Design the half of a walking toy's left thigh that faces the pelvis. Heights are from the floor, y is forward of the hip's axis, depth runs from the thigh's seam toward the pelvis, whose side is at depth 11.3.

- Hip: 5 mm steel journal at (0, 146.5), in a sleeve that ends at depth 10.8. The thigh swings ±10° on it.
- Link: 5.6 mm thick, centred on the seam, pivoted at y −11.2, heights 146.5 and 91. Its upper axle's sleeve, 6.2 mm thick at its end and 6.5 mm at the pelvis, reaches depth 2.9.
- Rocker: a 6 mm ball, cut to 3.8 mm high, at (0, 133), depth 8.7. It drives the thigh fore and aft, and slides 0.14 mm inward and 0.2 mm vertically.
- Knee: 3 mm pin at (0, 91), in a fork 17 mm wide between the shin's 20 mm discs. Behind it a box on the shin rises to height 94.4.
- Outer half: 4.8 mm screw boss at (9.4, 131.4), 0.8 mm past the seam, for a 2.3 x 8 mm tapping screw with a 4.4 mm head; 2.4 mm pegs, 2.5 mm long, at (11, 104), (7.8, 144.6).
- Motor lead: two 0.8 mm wires, entering at the knee at (6, 84) on the seam, and leaving at the top at y 3.9, depth 5.6.

A 25 N shove at the sole puts 103 N on the ball, or 3.6 N·m sideways on the hip. 100,000 a year.

Swinging past the pelvis asks for a flat face, and the link's sleeve asks for a large hole in it. The part is an ABS moulding with 1.6 mm walls, drawn toward the pelvis.

The flat lies at depth 10.7, 0.6 mm off the pelvis. The hip bore, 5.12 mm wide, runs 3 mm in from it. The ball's socket is 6.12 mm wide fore and aft, so little stride is lost, and 5.2 mm high, so the ball can slide. A 45° lead-in helps it enter, and a thick round pad behind the face carries its push.

The upper rear corner is open through the full depth, since the sleeve must pass as the thigh swings. This is the weak place. Under a held sideways shove the wall beside it reaches its lasting limit of 21 MPa at an estimated 17 N, not 25 N; short shoves are to be tested.

At the knee, half a tongue reaches depth 8.2 with a 3.12 mm bore. A screw well and two peg holes locate the other half.

The model, in CadQuery:

```python
"""Left thigh inner."""

import math
import cadquery as cq

WALL = 1.6
DRAFT = 1.5  # degrees, on skins
RIB_DRAFT = 0.6  # degrees, on bosses, ribs and bores
SHUT_DRAFT = 3  # degrees, on the edges of openings where cavity and core shut on each other
PLAY, PIN_PLAY = 0.2, 0.12  # of a moulded peg or journal and of a steel pin in its bore
CLEAR_D = 2.5
BOSS_D = 4.8
WELL_D, WELL_FLOOR, TUBE_D = 4.8, 1.6, 7.2
SPIGOT = 0.8  # a boss enters the other half so far
PEG_D = 2.4
LEG_X = 28.3
HIP_Z = 146.5
KNEE_Z = 91
PELVIS_ROWS = [(126, -2, 8, 15), (128, -8, 13, 16.4), (133, -12.5, 16.5, 17), (141, -15, 18.3, 17), (152.6, -16, 18.5, 17)]  # height, rear, front, half width
HIP_D = 5
LINK_HALF = 2.8
ROCKER_Z = 133
ROCKER_T = 3.8
ROCKER_BALL = 6
LEAD_X, LEAD_Y, LEAD_NOTCH = 22.4, 3.9, 3
THIGH_ROWS = [(90.3, -11, 17.3, 13.2, 13.3), (94.5, -12, 18.6, 16, 15.4), (101, -12.5, 18.5, 16.3, 15.4), (115, -14, 18, 15.3, 14.7),
              (128, -14.5, 17, 13.4, 13.8),
              (140, -13.5, 14, 10.4, 12.5), (147, -11.5, 10.3, 7.6, 11.6), (150.2, -8.5, 7, 5, 11.2), (151.5, -5.5, 4, 3, 11)]
THIGH_SCREW = (9.4, 131.4)
KNEE_D = 20
TONGUE_HALF = 8.2
TONGUE_FOOT = 83
PIN_D = 3
TONGUE = [(-9.2, 107), (-13.2, 97), (-7.4, 96.4), (-7.4, TONGUE_FOOT, 6.5), (14, TONGUE_FOOT, 3), (14, 107)]
UP = cq.Vector(0, 0, 1)


def tan(degrees):
    return math.tan(math.radians(degrees))


def polar(radius, degrees, centre=(0, 0)):
    return centre[0] + radius * math.cos(math.radians(degrees)), centre[1] + radius * math.sin(math.radians(degrees))


def spot(at, h=0.0):
    """The point h over the place on the seam."""
    return cq.Vector(h, at[0], at[1])


def rectangle(a0, a1, z0, z1, r=0):
    return [(a0, z0, r), (a1, z0, r), (a1, z1, r), (a0, z1, r)]


def outline(corners):
    """A closed wire through (point, corner radius)."""
    ends = []
    for (before, _), (p, r), (after, _) in zip(corners[-1:] + corners, corners, corners[1:] + corners[:1]):
        u, v = (before - p).normalized(), (after - p).normalized()
        half = u.getAngle(v) / 2
        ends.append((p + u * (r / math.tan(half)), p + (u + v).normalized() * (r / math.sin(half) - r),
                     p + v * (r / math.tan(half))) if r else (p, None, p))
    edges = []
    for (a, middle, b), following in zip(ends, ends[1:] + ends[:1]):
        if middle is not None:
            edges.append(cq.Edge.makeThreePointArc(a, middle, b))
        if (b - following[0]).Length > 1e-6:
            edges.append(cq.Edge.makeLine(b, following[0]))
    return cq.Wire.assembleEdges(edges)


def slab(corners, start, end, draft=RIB_DRAFT, grow=0.0, true_at=None):
    """A prism on (a, z, corner radius) that narrows from the height start to the height end. The outline, grown by grow, is true at start or at true_at."""
    way = math.copysign(1, end - start)
    plane = cq.Plane(origin=(start, 0, 0), xDir=(0, 1, 0), normal=(way, 0, 0))
    flat = [(cq.Vector(c[0], way * c[1], 0), c[2] if len(c) > 2 else 0) for c in corners]
    if sum(p.cross(q).z for (p, _), (q, _) in zip(flat, flat[1:] + flat[:1])) < 0:
        flat.reverse()
    grow += 0 if true_at is None else abs(true_at - start) * tan(draft)
    normals = [(q - p).normalized().cross(UP) for (p, _), (q, _) in zip(flat, flat[1:] + flat[:1])]
    flat = [(p + (m + n) * (grow / (1 + m.dot(n))), r and max(r + math.copysign(1, m.cross(n).z) * grow, 0.4))
            for (p, r), m, n in zip(flat, normals[-1:] + normals, normals)]
    prism = cq.Solid.extrudeLinear(outline(flat), [], UP * abs(end - start), draft)
    return cq.Workplane(obj=prism.moved(cq.Location(plane)))


def opening(corners, end):
    """A notch that rises from the seam to the height end. It is true halfway up, and its edges lean for the mould's shut-off."""
    return slab(corners, -1, end, SHUT_DRAFT, true_at=end / 2)


def post(at, d, start, end, draft=RIB_DRAFT):
    """A round boss or hole of diameter d at the height start, which widens toward the height end."""
    plane = cq.Plane(origin=spot(at, start), xDir=spot(polar(1, 73)), normal=(1, 0, 0))
    length = end - start
    cone = cq.Solid.makeCone(d / 2, d / 2 + length * tan(draft), length)
    return cq.Workplane(obj=cone.moved(cq.Location(plane)))


def turned(at, profile):
    """A body of revolution about the place, from (radius, height)."""
    plane = cq.Plane(origin=spot(at), xDir=spot(polar(1, 73)), normal=spot(polar(1, 73 - 90)))
    return cq.Workplane(plane).polyline(profile).close().revolve(360, (0, 0), (0, 1))


def row_at(table, column, value):
    """The row of a rising table at that value."""
    k = min(max(sum(row[column] <= value for row in table), 1), len(table) - 1)
    a, b = table[k - 1], table[k]
    return [p + (q - p) * (value - a[column]) / (b[column] - a[column]) for p, q in zip(a, b)]


def faired(rows, steps=40):
    """Many rows, on curves that pass through the given ones and never overshoot them."""
    spans = [math.hypot(b[0] - a[0], max(abs(q - p) for p, q in zip(a[1:], b[1:]))) for a, b in zip(rows, rows[1:])]
    rates = [[(q - p) / s for p, q in zip(a, b)] for a, b, s in zip(rows, rows[1:], spans)]
    slopes = [rates[0], *([2 * p * q / (p + q) if p * q > 0 else 0 for p, q in zip(a, b)] for a, b in zip(rates, rates[1:])), rates[-1]]
    return [[(1 + 2 * t) * (1 - t) ** 2 * a + t * (1 - t) ** 2 * s * p + t * t * (3 - 2 * t) * b + t * t * (t - 1) * s * q
             for a, b, p, q in zip(rows[k], rows[k + 1], slopes[k], slopes[k + 1])]
            for k, s in enumerate(spans) for t in (i / steps for i in range(steps))] + [list(rows[-1])]


def stations(table, count):
    """Rows at even steps along the table's outline."""
    run = [0]
    for a, b in zip(table, table[1:]):
        run.append(run[-1] + math.hypot(b[0] - a[0], max(abs(q - p) for p, q in zip(a[1:], b[1:]))))
    table = [[s, *row] for s, row in zip(run, table)]
    return [row_at(table, 0, table[-1][0] * k / (count - 1))[1:] for k in range(count)]


def inset_rows(table, inset):
    """The rows (z, a0, a1, h) that lie inset inside the table's."""
    z0, z1, out = table[0][0], table[-1][0], []
    for row in table:
        z = z0 + inset + (row[0] - z0) * (z1 - z0 - 2 * inset) / (z1 - z0)
        near = [(row_at(table, 0, min(max(z + inset * math.sin(k / 10), z0), z1)), inset * math.cos(k / 10)) for k in range(-15, 16)]
        out.append([z, *(way * min(way * r[i] - step for r, step in near) for i, way in ((1, -1), (2, 1), (3, 1)))])
    return out


def quarter(rim, crest, fullness):
    """Control points (a, h) of a quarter section from the seam to the crest. Fullness 2 is an ellipse, 5 nearly square."""
    k = (8 * 2 ** (-1 / fullness) - 4) / 3
    corner = rim[0] + math.copysign(min((crest[1] - rim[1]) * tan(DRAFT), abs(crest[0] - rim[0]) / 3), crest[0] - rim[0])
    return [rim, (rim[0] + (corner - rim[0]) * k, rim[1] + (crest[1] - rim[1]) * k), (crest[0] + (corner - crest[0]) * k, crest[1]), crest]


def hull(rows, fullness, inset=0.0):
    """Half of a smooth body through rows (z, a0, a1, h), with drafted ends. An inset one is the room inside, and reaches past the seam."""
    table = faired(rows)
    table = inset_rows(table, inset) if inset else table
    low, high, base = table[0][0], table[-1][0], -0.3 if inset else 0
    wires, chords = [], []
    for z, a0, a1, h in stations(table, max(2 * len(rows), 8)):
        lean = tan(DRAFT) * (low + high - 2 * z) / (high - low)
        crest = ((a0 + a1) / 2, h)
        sides = quarter((a0, base), crest, fullness[0]), quarter((a1, base), crest, fullness[1])[::-1]
        wires.append(cq.Wire.assembleEdges(
            [cq.Edge.makeBezier([spot((a, z + lean * v), v) for a, v in points]) for points in sides]))
        chords.append(cq.Edge.makeLine(spot((a0, z + lean * base), base), spot((a1, z + lean * base), base)))
    skin = [f for f in cq.Solid.makeLoft(wires).Faces() if f.geomType() == "BSPLINE"]
    rails = [e for f in skin for e in f.Edges() if all(abs(p.x - base) < 1e-4 for p in e.positions([0, 0.5, 1]))]
    caps = [cq.Face.makeFromWires(cq.Wire.assembleEdges([*wires[k].Edges(), chords[k]])) for k in (0, -1)]
    seam = cq.Face.makeFromWires(cq.Wire.assembleEdges([rails[0], chords[0], rails[1], chords[-1]]))
    return cq.Workplane(obj=cq.Solid.makeSolid(cq.Shell.makeShell([*skin, *caps, seam])).fix())


def screw_well(at, reach, meet=0.0, socket=SPIGOT):
    """The well for the head, the clearance hole, and the socket that centres the other half's boss."""
    floor = meet + socket + WELL_FLOOR
    return turned(at, [(0, meet - 1), ((BOSS_D + PLAY) / 2, meet - 1), ((BOSS_D + PLAY) / 2, meet + socket),
                       (CLEAR_D / 2, meet + socket), (CLEAR_D / 2, floor), (WELL_D / 2, floor),
                       (WELL_D / 2 + (reach - floor) * tan(RIB_DRAFT), reach), (0, reach)])


def pin_bore(at, d, start, end):
    """A bore for a pin or peg: a lead-in, and a straight seat of 2.7 at most."""
    way, r = math.copysign(1, end - start), d / 2
    taper = [(r + 0.08, start + 0.3 * way), (r, end - 2.6 * way)] if abs(end - start) > 3 else [(r, start + 0.3 * way)]
    return turned(at, [(0, start - way), (r + 0.3, start - way), (r + 0.3, start), *taper, (r, end), (0, end)])


def lead_in(at, d, mouth, way, size=0.4):
    """The chamfer of a bore that runs from the height mouth along way, 1 or -1."""
    r = d / 2
    return turned(at, [(0, mouth - way), (r + size, mouth - way), (r + size, mouth), (r - 0.1, mouth + way * (size + 0.1)),
                       (0, mouth + way * (size + 0.1))])


HIP = (0, HIP_Z)
KNEE = (0, KNEE_Z)
PELVIS_HALF = PELVIS_ROWS[-1][3]
THIGH_FLAT = LEG_X - PELVIS_HALF - 0.6  # the thigh's inner face beside the pelvis


def thigh_form(inset=0.0):
    """The thigh, cut back round the knee discs and beside the pelvis, with the tongue of the knee."""
    return (
        hull([(*r[:3], r[-1]) for r in THIGH_ROWS], (3, 3.5), inset)
        .cut(post(KNEE, KNEE_D + 0.9 + 2 * inset, -1, 20))
        .cut(slab(rectangle(-20, 0, 80, 99.9), 20, -1, grow=inset))
        .cut(post(HIP, 45 + 2 * inset, THIGH_FLAT - inset, 20, 8))
        .union(slab(TONGUE, -0.3 if inset else 0, TONGUE_HALF - inset, grow=-inset))
    )


def thigh_notches():
    """Openings for the link and for the motor's lead at hip and knee. All lie on the seam, so that both are laid into an open half."""
    return [slab(rectangle(-20, -5.6, 139.8, 156), -1, 14),
            opening(rectangle(-20, -4.4, 86, 101.6), LINK_HALF + 0.4), slab(rectangle(3, 9, 80, 87), -1, 2.4),
            opening(rectangle(LEAD_Y - LEAD_NOTCH / 2, LEAD_Y + LEAD_NOTCH / 2, 148, 156), LEG_X - LEAD_X + 1.2)]


THIGH_PEGS = [(11, 104), (7.8, 144.6)]

room = thigh_form(WALL).cut(post(THIGH_SCREW, TUBE_D, 0, 20))
for peg in THIGH_PEGS:
    room = room.cut(post(peg, BOSS_D, 0, 20))
room = (
    room.cut(post(HIP, 8.2, THIGH_FLAT - 3, 20))
    .cut(post(KNEE, 6.2, 0.2, 20))
    .cut(post((0, ROCKER_Z), 10.4, THIGH_FLAT - 3.4, 20))
)

thigh = thigh_form().cut(room)
for notch in thigh_notches():
    thigh = thigh.cut(notch)
thigh = thigh.cut(screw_well(THIGH_SCREW, 20))
for peg in THIGH_PEGS:
    thigh = thigh.cut(pin_bore(peg, PEG_D + PLAY, 0, 2.9))
thigh = (
    thigh.cut(pin_bore(HIP, HIP_D + PIN_PLAY, THIGH_FLAT, THIGH_FLAT - 3))
    .cut(pin_bore(KNEE, PIN_D + PIN_PLAY, 0.2, TONGUE_HALF + 0.1))
    .cut(lead_in(KNEE, PIN_D + PIN_PLAY, TONGUE_HALF, -1))
)

# The socket for the rocker's ball, and its lead-in
ball = (ROCKER_BALL + PIN_PLAY) / 2
socket = rectangle(-ball, ball, ROCKER_Z - ROCKER_T / 2 - 0.8, ROCKER_Z + ROCKER_T / 2 + 0.6, 0.6)
result = (
    thigh.cut(slab(socket, 6, 14, 0))
    .cut(slab(socket, THIGH_FLAT + 0.3, THIGH_FLAT - 0.6, 45, true_at=THIGH_FLAT - 0.5))
)
```
